The encoder at the tail of a servo motor needs a watertight lid that also carries the signal connector. Take the joint with the rear shield as zero, rearward positive, the shaft as centre and y up.

From the shield rises a 69.94 mm spigot, 4 mm long, with an O-ring of 1.5 mm cord at its root. Around it are four M4 threads on an 87 mm circle at 45°. The encoder is 44 mm across, and its socket reaches 23 mm back. Its lead loops at radius 28 and reaches about 33 where it turns into the socket.

The connector faces up, centred 13 mm behind the joint. It has a 22 mm square flange, M3 screws on a 16 mm square and a 12.6 mm barrel 3 mm deep, over a flat gasket. The motor's length limit leaves 27 mm behind the joint. Coolant spray, IP67, 30,000 a year.

A deep lid with a flat on one side is a natural die casting, so it is A380, bored for the spigot, milled for the connector and painted. The bore and the joint face are masked from the paint: the spigot has only 0.06 mm of play, and the joint face carries the lid's earth to the shield.

It is 27 mm long with a 2.5 mm end wall, which leaves 1.5 mm behind the encoder's socket. Behind the spigot's bore the side wall is about 4 mm thick, and the inside stays wider than radius 33.7 up to the end wall's rounded corner, so the looped lead lies free.

The bore's mouth has a rebate 1.2 mm wide and 2.1 mm deep. It squeezes the O-ring by a fifth against the spigot.

On top, a pad is milled flat 42 mm above the axis. A 13 mm hole passes the connector's barrel. The four M3 holes are blind, so water that creeps down a screw can't get past the gasket.

Four ears, 5 mm thick, take the M4 screws outside the sealed wall.

CAD program (OpenSCAD, mm):

```openscad
// Encoder cover.

$fn = 96;
ROUND_FN = 180;  // on the large radii
eps = 0.01;

FRAME = 130;
BODY_L = 140;
HALF = FRAME / 2;
STOCK = 0.6;  // on faces that are machined
REBATE_W = 1.2;
REBATE_L = 2.1;
CORE_DRAFT = 3;
BLEND = 1.5;
DRILL_POINT = 140;
PITCH = 0.5;  // M3
CLEARANCE = 4.5;  // M4
ENCODER_COVER_AT = 113;
BACK_SPIGOT = 4;
SMALL_SPIGOT_D = 70;
CAN_L = BODY_L - ENCODER_COVER_AT;
CAN_R = 38.5;
CAN_END = 2.5;
CAN_TOP = 42;
CAN_PAD_W = 25;
CAN_DRAFT = 1.2;
CAN_EDGE = 1.2;  // fillet round the closed end
PAD_FILLET = 2;
CAN_CIRCLE = 87;
EAR_D = 10;
EAR_T = 5;
SIGNAL_AT = 126;
SIGNAL_HOLES = 16;
SIGNAL_WAY_D = 13;
RECEPTACLE_THREAD = 5;

function slope(height, angle) = height * tan(angle);

function arc(centre, r, from, to, steps) =
    [for (i = [0:steps]) let (a = from + (to - from) * i / steps) centre + r * [cos(a), sin(a)]];

// A leaning side from (r, -STOCK) up to a rounded shoulder at z = top, as (radius, z).
function side(r, top, lean, round_r) =
    let (z = top - round_r, x = r - slope(z + STOCK, lean) - round_r / cos(lean))
    concat([[r, -STOCK]], arc([x, z], round_r, lean, 90, 8));

// The can and its pad, with the outline moved outwards by grow.
function wall(grow) =
    let (
        pad_x = CAN_PAD_W / 2 + 1,
        pad_y = CAN_TOP + 0.9,
        f = PAD_FILLET,
        root_x = pad_x + f,
        root_y = sqrt(pow(CAN_R + f, 2) - pow(root_x, 2)),
        root = atan2(root_y, root_x),
        can = arc([0, 0], CAN_R + grow, 180 - root, 360 + root, 160)
    )
    concat(
        [for (i = [1:len(can) - 2]) can[i]],
        arc([root_x, root_y], f - grow, 180 + root, 180, 8),
        arc([pad_x - f, pad_y - f], f + grow, 0, 90, 8),
        arc([f - pad_x, pad_y - f], f + grow, 90, 180, 8),
        arc([-root_x, root_y], f - grow, 0, -root, 8)
    );

module can() {
    levels = side(0, CAN_L, CAN_DRAFT, CAN_EDGE);
    n = len(wall(0));
    top = len(levels) - 1;
    polyhedron(
        points = [for (level = levels) for (p = wall(level[0])) [p[0], p[1], level[1]]],
        faces = concat(
            [[for (i = [0:n - 1]) i]],
            [for (k = [0:top - 1]) for (i = [0:n - 1]) [k * n + i, (k + 1) * n + i, (k + 1) * n + (i + 1) % n]],
            [for (k = [0:top - 1]) for (i = [0:n - 1]) [k * n + i, (k + 1) * n + (i + 1) % n, k * n + (i + 1) % n]],
            [[for (i = [n - 1:-1:0]) top * n + i]]
        ),
        convexity = 4
    );
}

module ear() {
    hull()
        for (x = [CAN_CIRCLE / 2 - 6, CAN_CIRCLE / 2])
            translate([x, 0, -STOCK])
                cylinder(h = EAR_T + STOCK, r1 = EAR_D / 2, r2 = EAR_D / 2 - slope(EAR_T + STOCK, CORE_DRAFT));
}

module cavity() {
    r = SMALL_SPIGOT_D / 2 - 0.4;
    top = CAN_L - CAN_END;
    lean = atan(slope(CAN_L, 2) / (top + STOCK));
    rotate_extrude($fn = ROUND_FN)
        polygon(concat([[0, -STOCK]], side(r, top, lean, BLEND), [[0, top]]));
}

// A blind hole from z = 0 down to its point.
module drilled(d, depth) {
    rim = slope(d / 2, 90 - DRILL_POINT / 2) - depth;
    rotate_extrude()
        polygon([[0, eps], [0, -depth], [d / 2, rim], [d / 2, eps]]);
}

// A blind thread from z = 0 down.
module tapped(size, thread) {
    drill = size - PITCH;
    drilled(drill, thread + 2 * PITCH + slope(drill / 2, 90 - DRILL_POINT / 2));
    translate([0, 0, -thread])
        cylinder(h = thread + eps, d = size);
}

// The mouth of a bore of radius r in the face at z, with its O-ring rebate; way is the bore's direction.
function seal_mouth(r, z, way) =
    let (wide = r + REBATE_W)
    [
        [wide + 0.3, z],
        [wide, z + way * 0.3],
        [wide, z + way * REBATE_L],
        [r + 0.3, z + way * REBATE_L],
        [r, z + way * (REBATE_L + 0.3)]
    ];

CAN_BORE = concat(
    seal_mouth(SMALL_SPIGOT_D / 2, 0, 1),
    [[SMALL_SPIGOT_D / 2, BACK_SPIGOT + 0.5], [SMALL_SPIGOT_D / 2 - 1, BACK_SPIGOT + 1.5]]
);

module can_seat() {
    translate([0, CAN_TOP, SIGNAL_AT - ENCODER_COVER_AT])
        rotate([-90, 0, 0])
            children();
}

difference() {
    union() {
        can();
        for (a = [45:90:315])
            rotate(a) ear();
    }
    cavity();

    // machined open face and bore
    rotate_extrude($fn = ROUND_FN)
        polygon(concat([[0, -2], [HALF, -2], [HALF, 0]], CAN_BORE, [[0, BACK_SPIGOT + 1.5]]));

    // machined seat on the pad
    translate([-CAN_PAD_W, CAN_TOP, -2])
        cube([2 * CAN_PAD_W, 5, CAN_L + 4]);

    can_seat() {
        translate([0, 0, -12])
            cylinder(h = 12 + eps, d = SIGNAL_WAY_D);
        // blind, so that no water passes the gasket
        for (x = [-1, 1], y = [-1, 1])
            translate([x * SIGNAL_HOLES / 2, y * SIGNAL_HOLES / 2, 0])
                tapped(3, RECEPTACLE_THREAD);
    }

    for (a = [45:90:315])
        rotate(a)
            translate([CAN_CIRCLE / 2, 0, 0])
                cylinder(h = 3 * EAR_T, d = CLEARANCE, center = true);
}
```
